A small disposable sample tube has a lid that must stay attached, and your part is the link between the two. Tube and lid are polypropylene and come out of one mould, side by side, with the lid open at 180°.

Take the tube's rim plane and axis as datum. With the lid shut, both anchoring edges are 3.2 mm wide and end 8.9 mm from the axis. The tube's edge has its top face 1.4 mm below the rim plane; the lid's edge has its underside in that plane. You may stand out 1.5 mm beyond the edges and reach 0.4 mm back between them.

The lid is folded shut about 20 times. When the shut tube is boiled, 13.5 N lifts the lid at its centre. The catch on the far side, 6.7 mm from the axis, shares that, which leaves you 6 N of pull at 100 °C. We make 100 million a year.

The link has to fold through a half turn and come out of the same shot as its neighbours, so it is a moulded film of the same polypropylene. A pin would mean assembly.

It is moulded flat, 2.27 mm long, 3.2 mm wide and 0.3 mm thick. Folded, it makes two quarter bends of 0.35 mm inner radius with a 0.7 mm straight between them, which fills the 1.4 mm gap exactly. It stands out 0.65 mm.

Each bend stretches the skin by 0.15/0.5 = 30%, which a polypropylene film can take. A single film doing the whole half turn across the same gap would see less, 0.15/0.85 = 18%, but it would stand out 1 mm and have no stiff bar to set where it folds.

A cross bar 0.45 mm wide and 0.4 mm high stands on the straight, inside the fold. With the film it is 0.7 mm thick, about 13 times as stiff, so bending stays in the two films. Its corners are rounded 0.12 mm.

The 6 N pull gives 6/(3.2 × 0.3) = 6.3 MPa once the film is drawn straight. Folded, the film is pulled 0.5 mm off its line, so each bend carries at least 6 × 0.5/2 = 1.5 N·mm, or 1.5/(3.2 × 0.3²/6) = 31 MPa. Polypropylene at 100 °C yields well below that, so the bends will open and let the lid's edge rise, by up to 2.27 − 1.7 = 0.57 mm before the film is straight. That needs testing at 100 °C, as do the 20 folds.

The part in OpenSCAD (millimetres):

```openscad
// Hinge. The films and their bar, folded or flat as moulded. Its origin is the middle of the bar's foot.
// With the lid shut, that point is 9.25 mm from the tube's axis and 0.7 mm below the rim plane;
// Z here then points to the axis, and X points up.

$fn = 96;

STRAP_W = 3.2;
FILM_T = 0.3;
LOOP_R = 0.35;
BAR_W = 0.45;
BAR_H = 0.4;
BAR_SIDE = 80;
BAR_R = 0.12;
BAR_LAND = 0.7;
FILM_L = BAR_LAND + PI * (LOOP_R + FILM_T / 2);
folded = true;
eps = 0.01;

module slot(length, r) {
    hull()
        for (x = [-length / 2, length / 2])
            translate([x, 0]) circle(r);
}

module film() {
    if (folded) {
        outer_r = LOOP_R + FILM_T;
        half_l = BAR_LAND / 2 + outer_r + eps;
        translate([0, LOOP_R])
            difference() {
                slot(BAR_LAND, outer_r);
                slot(BAR_LAND, LOOP_R);
                // Only the lower half of the loop stays
                translate([-half_l, 0]) square([2 * half_l, outer_r + eps]);
            }
    } else {
        translate([-FILM_L / 2, -FILM_T]) square([FILM_L, FILM_T]);
    }
}

// The bar with its rounded top and foot, on a strip of the film
module bar() {
    foot = BAR_W / 2;
    top = foot - BAR_H / tan(BAR_SIDE);
    strip = BAR_LAND / 2 + FILM_T;
    intersection() {
        offset(r = -BAR_R) offset(delta = BAR_R)
            offset(r = BAR_R) offset(delta = -BAR_R)
                polygon([
                    [-strip, -FILM_T], [strip, -FILM_T], [strip, 0],
                    [foot, 0], [top, BAR_H], [-top, BAR_H], [-foot, 0],
                    [-strip, 0]
                ]);
        translate([-foot - BAR_R, -FILM_T / 2])
            square([BAR_W + 2 * BAR_R, BAR_H + FILM_T]);
    }
}

rotate([90, 0, 0])
    linear_extrude(STRAP_W, center = true)
        union() {
            film();
            bar();
        }
```
